A round table, 916 mm across, turns in front of our press's column, and its pack tools swing past at up to 467 mm radius. Please design the column's removable front cover.

The column's front plane is 454 mm behind the table's axis. Measure depth back from that plane, x from the centreline and height from the deck. The head is 350 mm above the deck. Uprights stand 1.2 mm deep, from x ±203.8 to ±253.8, where the side sheets begin. They hold M4 threads at x ±228.8, heights 80 and 292. Between them, deck and head continue to 61.2 mm depth, and the cover must close the column there.

Two heavy leads, 5.5 mm thick, leave the column at x 0 and 150, height 164, through M16 glands. They loop forward to a press carrier that moves 125 mm up and down. Its back is 26 mm in front of the column's plane, and the loops need about 85 mm.

Card dust; 300 a year.

A flat cover would be in the way: at 454 mm from the axis, the table's rim would strike it by 4 mm and the tools by 13 mm. So the middle is set back 60 mm, which also gives the leads 26 + 60 = 86 mm for their loops.

The recess is 366 mm wide. Its front corners then lie √(183² + 454²) = 489 mm from the axis, 22 mm clear of the tools, and its walls still pass between the uprights.

The section is a hat with four folds, in 1.2 mm DC01. The folds make the thin sheet stiff, and one piece has no seams at its corners to let dust in. It is laser-cut, folded and powder coated.

The two wings lie on the uprights, flush with the column's front plane, and have four 4.5 mm holes for the screws. Two 16.3 mm holes in the recessed face take the glands. The cover is 349 mm high, 0.5 mm short of deck and head, so it slides forward between them. It must come 60 mm forward to clear the uprights, though, and the press carrier, 502 mm wide, stands only 26 mm in front of its wings. The table's rim is in the way too, 454 − √(458² − 183²) = 34 mm in front of the recess's corners. So the cover is fitted before table and carrier, and both must come off before it can be removed.

The part in FreeCAD (millimetres):

```python
"""Column cover. The column's recessed front; its face is y = 0."""

import math

import FreeCAD as App
import Part
from FreeCAD import Vector

WIDTH = 510
SKIN, BEND_R = 1.2, 1.2  # sheet of the skin and its inner bend radius
Z_DECK = 820  # top of the cabinet
Z_HEAD = 1170
RECESS_W, RECESS_D = 366, 60
X_IN = WIDTH / 2 - SKIN  # inner face of a side
TUBE_W = 50
X_TUBE = X_IN - TUBE_W / 2
COLUMN_SCREW_Z = (900, 1112)
COLUMN_SCREWS = [(s * X_TUBE, z) for z in COLUMN_SCREW_Z for s in (-1, 1)]
SKIN_GAP = 0.5
LEAD_GLAND_X, Z_LEAD_GLAND = (0, 150), 984  # where the platen's leads enter the column
GLAND_HOLE = 16.3
CLEAR = {3: 3.4, 4: 4.5, 5: 5.5, 6: 6.6, 8: 9, 10: 11, 12: 13.5}


def drill(d, at):
    """Cylinders along y, through the whole cover, at the (x, z) points."""
    return [Part.makeCylinder(d / 2, RECESS_D + SKIN + 2, Vector(x, -1, z), Vector(0, 1, 0)) for x, z in at]


def folded(points, t, r):
    """Section of a bent sheet: points run along one face, the metal lies to their left, r is the inner radius.

    All bends are square."""
    face = [Vector(*p) for p in points]
    ways = [(b - a).normalize() for a, b in zip(face, face[1:])]
    lefts = [Vector(-w.y, w.x, 0) for w in ways]
    other = [p + (a + b) * (t / (1 + a.dot(b))) for p, a, b in zip(face, lefts[:1] + lefts, lefts + lefts[-1:])]
    face_radii, other_radii = [0], [0]
    for a, b in zip(ways, ways[1:]):
        radii = (r + t, r) if a.cross(b).z > 0 else (r, r + t)
        face_radii.append(radii[0])
        other_radii.append(radii[1])
    outline = face + other[::-1]
    radii = face_radii + [0] + [0] + other_radii[:0:-1] + [0]

    edges = []
    for i, (p, radius) in enumerate(zip(outline, radii)):
        following = (i + 1) % len(outline)
        back = (outline[i - 1] - p).normalize()
        ahead = (outline[following] - p).normalize()
        if radius:
            middle = p + (back + ahead) * (radius * (1 - math.sqrt(0.5)))
            edges.append(Part.Arc(p + back * radius, middle, p + ahead * radius).toShape())
        line_end = outline[following] - ahead * radii[following]
        edges.append(Part.LineSegment(p + ahead * radius, line_end).toShape())
    return Part.Face(Part.Wire(edges))


edge, half = X_IN - 0.3, RECESS_W / 2
section = folded([(-edge, 0), (-half, 0), (-half, RECESS_D), (half, RECESS_D), (half, 0), (edge, 0)], SKIN, BEND_R)
cover = section.translated(Vector(0, 0, SKIN_GAP)).extrude(Vector(0, 0, Z_HEAD - Z_DECK - 2 * SKIN_GAP))
holes = drill(CLEAR[4], [(x, z - Z_DECK) for x, z in COLUMN_SCREWS])
holes += drill(GLAND_HOLE, [(x, Z_LEAD_GLAND - Z_DECK) for x in LEAD_GLAND_X])

result = cover.cut(holes)
Part.show(result)
```
